This is the coloured right-hand body cover of a robotic lawn mower, over the rear wheel and beside the lid. Datum: the ground under the rear axle; x forward, y left, z up, in mm.

- Wheel: 220 diameter, axle at x 0, z 110, outer face at y -275.
- Chassis supports: flat tops at (158, -182, 282) and (402, -152, 234), with 4.2 thread-forming screws coming up through them.
- Lid: turns on a 7 mm pin along y at x 382, z 255.5, which ends at y -134.5.
- Rear hood: its 9 mm screw bosses come down to (10, -205, 260) and (66, -205, 279), with 4.2 screws from below.
- Bumper: moves under the cover, up to a line from x 230, z 180 to x 400, z 240.
- Sun and rain for years; no painting.
- 20,000 a year.

The cover is seen, stays in the sun and cannot be painted, so it is moulded in coloured ASA, which keeps its colour outdoors. The wall is 3 mm throughout.

The wheel arch follows the tyre and stays about 12 mm or more outside its 220 mm circle, which leaves room for grass. Ahead of it the lower edge climbs from about z 152, at a corner of radius 20, to 245.5, a little above the bumper's path.

Two hanging bosses, 9 mm across with 3.5 mm blind holes, meet the chassis supports, so no screw shows from above. The hood's two bosses stand on raised 14 mm seats. Each seat has a 4.8 mm hole and a pocket below for the screw's head.

The lid's pin turns in a 7.5 mm hole in the inner flange. The hole lies across the mould's opening direction and needs a slide. Edges cut from above lean 3°, so that the steel halves shut without rubbing.

CAD program (build123d, mm):

```python
"""Right cover."""

import functools
import math
from build123d import *

COVER_WALL = 3.0
BOSS, PILOT, CLEAR = 9.0, 3.4, 4.8              # for 4.2 thread-forming screws
DRAFT = 0.6
SHUT_OFF = 3
SIDE_TOWERS = [(158, -182, 282), (402, -152, 234)]
SEAM_X = 97
SEAM_Z = 286
SEAM_SLOPE = 0.34
LEDGE_Y = 194
HOOD_SCREWS = [(10, -205, 260), (66, -205, 279)]
LID_PIVOT = (382, 255.5)
LID_PIN = 7
SMOOTH = None
SIDE_COVER = dict(
    closed=False, inward=1, across=[0, 1.5, 6, 6, 6, 5, SMOOTH, 6, 0], along=[0, SMOOTH, SMOOTH, SMOOTH, 1, 1.5, SMOOTH, SMOOTH, SMOOTH, SMOOTH, 8, 8, 0],
    lines=[
        [(-108, -128, 120), (-108, -131, 199), (-108, -142, 199), (-108, -160, 199), (-108, -180, 199), (-108, -200, 199), (-108, -216, 198), (-108, -234, 196), (-108, -238, 120)],
        [(-72, -128, 120), (-72, -131, 229), (-72, -142, 229), (-72, -160, 229), (-72, -185, 229), (-72, -212, 229), (-72, -234, 229), (-72, -261, 229), (-72, -266, 120)],
        [(-12, -128, 120), (-12, -131, 248), (-12, -142, 248), (-12, -160, 248), (-12, -190, 248), (-12, -228, 248), (-10, -248, 249), (-4, -274, 251), (-4, -279, 120)],
        [(50, -128, 120), (50, -131, 269), (50, -142, 269), (50, -160, 269), (50, -191, 269), (50, -227, 269), (52, -241, 256), (58, -271, 241), (58, -276, 120)],
        [(92, -128, 120), (92, -131, 283), (92, -142, 283), (92, -160, 283), (92, -191, 283), (92, -225, 283), (98, -232, 248), (94, -267, 211), (94, -272, 120)],
        [(98, -128, 120), (98, -131, 300), (98, -142, 300), (98, -160, 304), (98, -191, 302), (98, -224, 286), (106, -231, 243), (99, -266, 205), (99, -271, 120)],
        [(135, -128, 120), (135, -131, 299), (135, -142, 299), (135, -160, 303), (135, -191, 301), (135, -222, 286), (150, -229, 205), (124, -265, 168), (124, -268, 120)],
        [(180, -128, 120), (180, -131, 297), (180, -142, 297), (180, -160, 302), (180, -190, 300), (180, -220, 283), (190, -229, 170), (146, -252, 140), (146, -254, 120)],
        [(230, -128, 120), (230, -131, 290), (230, -142, 290), (230, -160, 296), (230, -190, 293), (230, -218, 277), (232, -228, 160), (186, -232, 132), (186, -233, 120)],
        [(300, -128, 120), (300, -131, 280), (300, -142, 280), (300, -160, 285), (300, -190, 281), (300, -216, 265), (300, -225, 160), (300, -227, 132), (300, -228, 120)],
        [(356, -128, 120), (356, -131, 269), (356, -142, 269), (356, -161, 273), (352, -192, 269), (360, -214, 252), (360, -223, 160), (360, -225, 132), (360, -226, 120)],
        [(382, -128, 120), (382, -131, 264), (382, -142, 264), (382, -162, 267), (378, -200, 262), (382, -214, 259), (382, -223, 160), (382, -225, 132), (382, -226, 120)],
        [(436, -128, 120), (436, -131, 254), (436, -142, 254), (436, -164, 254), (436, -202, 250), (436, -217, 247), (436, -224, 160), (436, -226, 132), (436, -227, 120)]])


def blend(points, sizes, closed=False):
    """Control points of the straights and parabolic blends along a polygon."""
    count, cuts = len(points), []
    for k in range(count if closed else count - 1):
        a, b = points[k], points[(k + 1) % count]
        p, q = (s if s is SMOOTH else min(s / (b - a).length, 0.45) for s in (sizes[k], sizes[(k + 1) % count]))
        if p is SMOOTH or q is SMOOTH:
            cuts.append([a + (b - a) * (0.5 if p is q else 1 - q if p is SMOOTH else p)])
        else:
            cuts.append([a + (b - a) * f for f in (p, (p + 1 - q) / 2, 1 - q)])
    run = cuts[0]
    for k in range(1, len(cuts)):
        run = [*run, points[k], *cuts[k]]
    return [*run, points[0], run[0]] if closed else run


def net(cage, depth=0.0):
    """The control net of a cage's surface, or of the surface that lies depth inside it."""
    closed, across = cage["closed"], cage["across"]
    rows = [[Vector(p) for p in line] for line in cage["lines"]]
    if closed or cage.get("mirrored"):
        rows = [row + [Vector(p.X, -p.Y, p.Z) for p in row[::-1]] for row in rows]
        across = across + across[::-1]
    high, wide = len(rows), len(across)
    moved = []
    for i, row in enumerate(rows):
        moved.append([])
        for j, p in enumerate(row):
            ways = [(rows[i + s][j] - p) * s for s in (-1, 1) if 0 <= i + s < high]
            sides = [(row[(j + s) % wide] - p) * s for s in (-1, 1) if closed or 0 <= j + s < wide]
            normals = [(a.cross(b) * cage["inward"]).normalized() for a in ways for b in sides]
            mean = sum(normals, Vector()).normalized()
            step = mean * (depth * len(normals) / sum(mean.dot(n) for n in normals))
            on_base, on_end = (i == 0, False) if closed else (j in (0, wide - 1), i in (0, high - 1))
            moved[i].append(p + Vector(step.X * (not on_end), step.Y, step.Z * (not on_base)))
    if closed:  # the last line bounds a flat top
        rear, front = min(rows[-1], key=lambda p: p.X), max(rows[-1], key=lambda p: p.X)
        slope = (front.Z - rear.Z) / (front.X - rear.X)
        moved[-1] = [Vector(p.X, p.Y, rear.Z + slope * (p.X - rear.X) - depth * math.hypot(1, slope)) for p in moved[-1]]
    columns = zip(*(blend(row, across, closed) for row in moved))
    return [list(row) for row in zip(*(blend(column, cage["along"]) for column in columns))]


def patches(rows):
    return [Face.make_bezier_surface([row[j:j + 3] for row in rows[i:i + 3]])
            for i in range(0, len(rows) - 1, 2) for j in range(0, len(rows[0]) - 1, 2)]


def cap(*runs):
    """The flat face inside runs of a net's border, joined by straight lines."""
    edges = [Edge.make_bezier(*run[k:k + 3]) for run in runs for k in range(0, len(run) - 1, 2)]
    links = [Edge.make_line(a[-1], b[0]) for a, b in zip(runs, [*runs[1:], runs[0]]) if (a[-1] - b[0]).length > 1e-6]
    return Face(Wire(edges + links))


def sculpt(cage, depth=0.0):
    """The solid under a cage's surface."""
    rows = net(cage, depth)
    base = [] if cage["closed"] else [cap([row[0] for row in rows], [row[-1] for row in rows[::-1]])]
    return Solid(Shell([*patches(rows), cap(rows[0]), cap(rows[-1]), *base]))


def skin(cage, wall, depth=0.0):
    """A wall under a cage's surface, open below."""
    outer, inner = net(cage, depth), net(cage, depth + wall)
    borders = lambda rows: [rows[0]] if cage["closed"] else [rows[0], rows[-1], [r[0] for r in rows], [r[-1] for r in rows]]
    rims = [face for a, b in zip(borders(outer), borders(inner)) for face in patches([a, b])]
    tops = [cap(outer[-1]), cap(inner[-1])] if cage["closed"] else []
    return Solid(Shell([*patches(outer), *patches(inner), *rims, *tops]))


def oblong(x0, x1, y0, y1, radius=0.0):
    return [(x0, y0, radius), (x1, y0, radius), (x1, y1, radius), (x0, y1, radius)]


def outline(corners, z=0.0, grow=0.0):
    """The closed wire through corners (x, y, radius) at height z, grown outward."""
    points = [Vector(x, y, z) for x, y, _ in corners]
    hand = math.copysign(1, sum(a.cross(b).Z for a, b in zip(points, points[1:] + points[:1])))
    runs = []
    for k, p in enumerate(points):
        a, b = (p - points[k - 1]).normalized(), (points[(k + 1) % len(points)] - p).normalized()
        turn = math.atan2(a.cross(b).Z, a.dot(b))
        p += Vector((a + b).Y, -(a + b).X).normalized() * (hand * grow / math.cos(turn / 2))
        radius = corners[k][2] and max(corners[k][2] + math.copysign(1, turn) * hand * grow, 0.3)
        reach, rise = radius * abs(math.tan(turn / 2)), radius * (1 / math.cos(turn / 2) - 1)
        runs.append([p - a * reach, p + (b - a).normalized() * rise, p + b * reach] if radius else [p])
    edges = []
    for run, following in zip(runs, runs[1:] + runs[:1]):
        edges += [Edge.make_three_point_arc(*run)] if len(run) == 3 else []
        edges += [Edge.make_line(run[-1], following[0])] if (run[-1] - following[0]).length > 1e-6 else []
    return Wire(edges)


def sketch(corners, z=0.0, grow=0.0):
    return Face(outline(corners, z, grow))


def slab(corners, z0, z1, draft=0.0, grow=0.0, on=Plane.XY):
    """An outline of true size at z0, extruded to z1 and narrowing by draft."""
    lean = abs(z1 - z0) * math.tan(math.radians(draft))
    if not draft:
        return on * Solid.extrude(sketch(corners, z0, grow), (0, 0, z1 - z0))
    return on * Solid.make_loft([outline(corners, z0, grow), outline(corners, z1, grow - lean)], ruled=True)


def profile(corners, y0, y1, draft=0.0):
    """A side outline (x, z, radius), extruded across from y0 to y1."""
    return slab(corners, -y0, -y1, draft, on=Plane.XZ)


def post(x, y, z0, z1, d, draft=0.0, on=Plane.XY):
    """A round post or hole of diameter d at z0, running to z1 and narrowing by draft."""
    place, length = Plane((x, y, z0), x_dir=(1, 0, 0), z_dir=(0, 0, z1 - z0)), abs(z1 - z0)
    if not draft:
        return on * Solid.make_cylinder(d / 2, length, place)
    return on * Solid.make_cone(d / 2, d / 2 - length * math.tan(math.radians(draft)), length, place)


def cross_pin(x, z, y0, y1, d, draft=0.0):
    return post(x, z, -y0, -y1, d, draft, on=Plane.XZ)


def pilot(x, y, mouth, floor, d=PILOT, on=Plane.XY):
    """A cored hole for a thread-forming screw."""
    return post(x, y, mouth, floor, d + 0.1, DRAFT, on)


def boss(x, y, tip, root, d=BOSS, hole=PILOT):
    """A screw boss, cored from its tip to its root."""
    return post(x, y, tip, root, d, -DRAFT) - pilot(x, y, tip, root, hole)


def trim(corners, floor, true_at, grow=0.0):
    """A cut from above, of true size at the height true_at; its sides lean, as the mould's halves shut on them."""
    return slab(corners, floor, 320, -SHUT_OFF, grow - (true_at - floor) * math.tan(math.radians(SHUT_OFF)))


def seam_height(x):
    return SEAM_Z + (x - SEAM_X) * SEAM_SLOPE


def side_cover_trims():
    above = [trim([(-200, -LEDGE_Y, 0), (83, -LEDGE_Y, 10), (83, 20, 0), (-200, 20, 0)], 100, 250),
             trim([(413, -240, 0), (422, -150, 0), (425, 0, 0), (500, 0, 0), (500, -240, 0)], 240, 250),
             trim(oblong(-200, -101, -300, 0), 100, 196)]
    arch = [(-200, 190, 0), (-101, 190, 0), (-66, 218, 90), (-3, 236, 120), (70, 221, 90), (106, 180, 0), (129, 148, 20)]
    below = [profile([(-200, 100, 0), *arch, (405, 245.5, 0), (500, 245.5, 0), (500, 100, 0)], -320, -180),
             profile([(-200, 100, 0), (-200, 190, 0), (60, 270, 0), (94, 270, 0), (112, 287, 0), (180, 286, 0),
                      (300, 269, 0), (378, 247, 0), (398, 247, 0), (406, 253, 0), (500, 253, 0), (500, 100, 0)], -180, 0)]
    return above, below


def side_cover_fittings():
    """Bosses for the chassis towers"""
    return [boss(x, y, z, 320) for x, y, z in SIDE_TOWERS]


def side_cover_pads():
    """What stands on the outside: seats for the hood's bosses, and the pockets under them"""
    pads = [post(x, y, z, seam_height(x) - 6, 14, -1) - post(x, y, z - COVER_WALL, z, CLEAR) for x, y, z in HOOD_SCREWS]
    return pads, [post(x, y, z - COVER_WALL, z - 30, 9, -1) for x, y, z in HOOD_SCREWS]


def lid_pivot_hole():
    return cross_pin(*LID_PIVOT, -136, -60, LID_PIN + 0.5)


@functools.cache
def make_right_cover():
    (above, below), (pads, pockets) = side_cover_trims(), side_cover_pads()
    with BuildPart() as part:
        add(skin(SIDE_COVER, COVER_WALL))
        add([*above, *below, lid_pivot_hole()], mode=Mode.SUBTRACT)
        add([*(Compound(side_cover_fittings()) & sculpt(SIDE_COVER, COVER_WALL / 2)).solids(), *pads])
        add(pockets, mode=Mode.SUBTRACT)
    return part.part


result = make_right_cover()
```
